When a patient lifts the hand grip with 50 N, this part must stop the turning nylon hoop from leaving its cradle by more than about 0.25 mm; in a spasm the pull on it reaches 150 N, and it is also the stop at one end of the turn, at 78 N. The hoop, 55 mm in outside radius, has a greased slot 4.4 mm wide with its floor at 51.4 mm radius, and behind it a 2.2 mm lip whose underside is at 53.1 mm; a 10 mm hole in the hoop passes overhead. Measured from the hoop's axis, the slot's middle and the mounting direction, the free arc is −7° to 19°, a pinion begins 6 mm behind, and the mounting face is 62.8 mm out, with M2.5 screws 11.4 and 16.8 mm across and 2.75 mm behind. A 2 mm thick shoe bolts to the front face by two M2 screws at ±3.5 mm, 58.3 mm out. Yearly need: 25.

The lift has to be caught inside a narrow slot, so the part is a hook: a 2 mm web goes down the slot and a 2 mm tongue reaches under the lip.

The tongue lies between 51.65 and 52.85 mm radius. That gives 0.25 mm to the slot's floor and 0.25 mm to the lip, which is the allowed lift. Spread along its edge, 150 N gives 150 × 2 / (21 × 1.2²/6) = 60 MPa, which leaves brass some reserve if the pull gathers at one end.

Brass C360 slides well in the greased nylon slot and mills and taps cleanly at this size. The head's ends drop 0.5 mm over 1.5°, so that the edge of the passing hole cannot catch on them.

The foot is 5.5 mm long, short of the pinion, and spreads to 27 mm across to take both M2.5 threads, 6.5 mm deep. Its face toward the hoop lies at 55.4 mm radius, clear of it.

CAD program (OpenSCAD, mm):

```openscad
// Keeper. Hooks under the track's lip and is the stop for supination. The main axis is y; the front face, which takes the shoe, lies at y = 0 in the slot's middle, and the mounting face looks to -z

$fn = 96;

PLAY = 0.25;  // round printed faces
TRACK_R = 51.4;
LIP_R = 53.1;
MODULE = 1;
RING_TEETH = 108;  // of the whole wheel
PINION_TEETH = 13;
DRIVE_A = -20;  // the mounting direction, counted like KEEPER_A from the cradle's floor
DRIVE_R = MODULE * (RING_TEETH + PINION_TEETH) / 2;
KEEPER_A = [-27, -1];
KEEPER_X = [-7, 20];  // of its foot, from the pinion's axis
KEEPER_FOOT_R = 55.4;
KEEPER_L = 5.5;
KEEPER_WEB = 2;
KEEPER_TONGUE = 2;
KEEPER_LIFT = 0.25;  // by which the hoop can leave the rollers, and the teeth their mesh
KEEPER_RAMP = [1.5, 0.5];  // at each end of its head, which passes under the first bolt hole: angle, drop
KEEPER_SCREW_XS = [11.4, 16.8];
KEEPER_THREAD_DEPTH = 6.5;
SHOE_HOLES = [[-3.5, 58.3], [3.5, 58.3]];  // across, and from the main axis
RAIL_TOP = -2.3;
M2 = 2;
M2_5 = 2.5;
ARC_FN = 360;  // facets of a full turn round the main axis
ARC_STEPS = 24;
eps = 0.01;

KEEPER_ARC = [KEEPER_A[0] - DRIVE_A, KEEPER_A[1] - DRIVE_A];
KEEPER_SOLE = DRIVE_R - RAIL_TOP;
TONGUE_R = [TRACK_R + PLAY, LIP_R - KEEPER_LIFT];

function polar(r, angle) = [r * sin(angle), -r * cos(angle)];

function arc(r, a0, a1) = [for (i = [0:ARC_STEPS]) polar(r, a0 + (a1 - a0) * i / ARC_STEPS)];

// Extrudes a cross-section along the main axis.
module along(y0, y1) {
    translate([0, y1, 0])
        rotate([90, 0, 0])
            linear_extrude(y1 - y0)
                children();
}

// The head's ends are radial, the foot's upright.
module keeper_outline() {
    knees = [for (i = [0, 1]) polar(min(KEEPER_X[i] / sin(KEEPER_ARC[i]), KEEPER_SOLE), KEEPER_ARC[i])];
    noses = [for (a = KEEPER_ARC) polar(TONGUE_R[0] + KEEPER_RAMP[1], a)];
    polygon(concat(
        arc(TONGUE_R[0], KEEPER_ARC[0] + KEEPER_RAMP[0], KEEPER_ARC[1] - KEEPER_RAMP[0]),
        [
            noses[1],
            knees[1],
            [KEEPER_X[1], -KEEPER_SOLE],
            [KEEPER_X[0], -KEEPER_SOLE],
            knees[0],
            noses[0]
        ]
    ));
}

difference() {
    along(0, KEEPER_L)
        keeper_outline();

    // room for the lip, behind the tongue and above it
    along(KEEPER_WEB + KEEPER_TONGUE, KEEPER_L + eps)
        circle(KEEPER_FOOT_R, $fn = ARC_FN);
    along(KEEPER_WEB, KEEPER_L + eps)
        difference() {
            circle(KEEPER_FOOT_R, $fn = ARC_FN);
            circle(TONGUE_R[1], $fn = ARC_FN);
        }

    for (x = KEEPER_SCREW_XS)
        translate([x, KEEPER_L / 2, -KEEPER_SOLE - eps])
            cylinder(r = M2_5 / 2, h = KEEPER_THREAD_DEPTH + eps);

    along(-eps, KEEPER_L + eps)
        for (hole = SHOE_HOLES)
            translate([hole[0], -hole[1]])
                circle(M2 / 2);
}
```
